Spray liquid poured into a drone's tank has to pass a strainer that catches lumps before they reach 0.9 mm spray tips. The strainer hangs in the filler neck, whose bore is 77 mm: measured from the neck's mouth, the cap closes 2 mm above with a gasket of 85 mm bore lying on the rim, and the tank is free for 80 mm below, while the straining itself is done by a woven polypropylene disc, 65.5 mm across and 0.4 mm thick with 0.3 mm openings, that must be held flat and bonded for good. It lifts out by hand for rinsing, meets pesticides daily, and 2,000 are wanted a year.

The mesh is polypropylene, so the frame is too: the two can be welded without adhesive, and PP stands up to the spray liquids.

The frame is a basket 45 mm deep with 1.6 mm walls and a 1.5 mm floor. It tapers from 76 mm at the mouth to 69 mm at the floor, so it leaves both the mould and the neck easily. An 83 mm flange rests on the rim. At 1.5 mm thick and inside the gasket's bore, it lets the cap press on the gasket and not on the strainer.

The floor carries the mesh on 2 mm bars between 5 mm slots, with one more bar across the middle. About 1,750 mm² stays open, and the bars keep the cloth from sagging under the poured liquid. The mould fills from the middle of the floor, so the plastic reaches the thin wall evenly.

The part in FreeCAD (millimetres):

```python
"""Filler screen."""

import math
import FreeCAD as App
import Part
from FreeCAD import Vector

FILLER_MOUTH = 77
SCREEN_T = 1.5
SCREEN_RIM = 3
SCREEN_DEPTH = 45
SLOT_W = 5
SLOT_PITCH = 7


def mesh_size(mouth):
    return mouth - 11.5


mouth = FILLER_MOUTH
depth = SCREEN_DEPTH

flange, top, low = mouth / 2 + SCREEN_RIM, mouth / 2 - 0.5, mouth / 2 - 4
clear = mesh_size(mouth) / 2 - 1.5
rows = int((clear - 5) / SLOT_PITCH)

strainer = Part.makeCone(low, top, depth, Vector(0, 0, -depth))
strainer = strainer.fuse(Part.makeCylinder(flange, SCREEN_T))
strainer = strainer.cut(Part.makeCone(low - SCREEN_T, top - SCREEN_T, depth, Vector(0, 0, SCREEN_T - depth)))

slots = []
for y in range(-rows * SLOT_PITCH, rows * SLOT_PITCH + 1, SLOT_PITCH):
    end = math.sqrt(clear**2 - (abs(y) + SLOT_W / 2) ** 2)
    for x in (SCREEN_T, -end):
        slots.append(Part.makeBox(end - SCREEN_T, SLOT_W, SCREEN_T, Vector(x, y - SLOT_W / 2, -depth)))
strainer = strainer.cut(Part.makeCompound(slots)).removeSplitter()

result = strainer
Part.show(result)
```
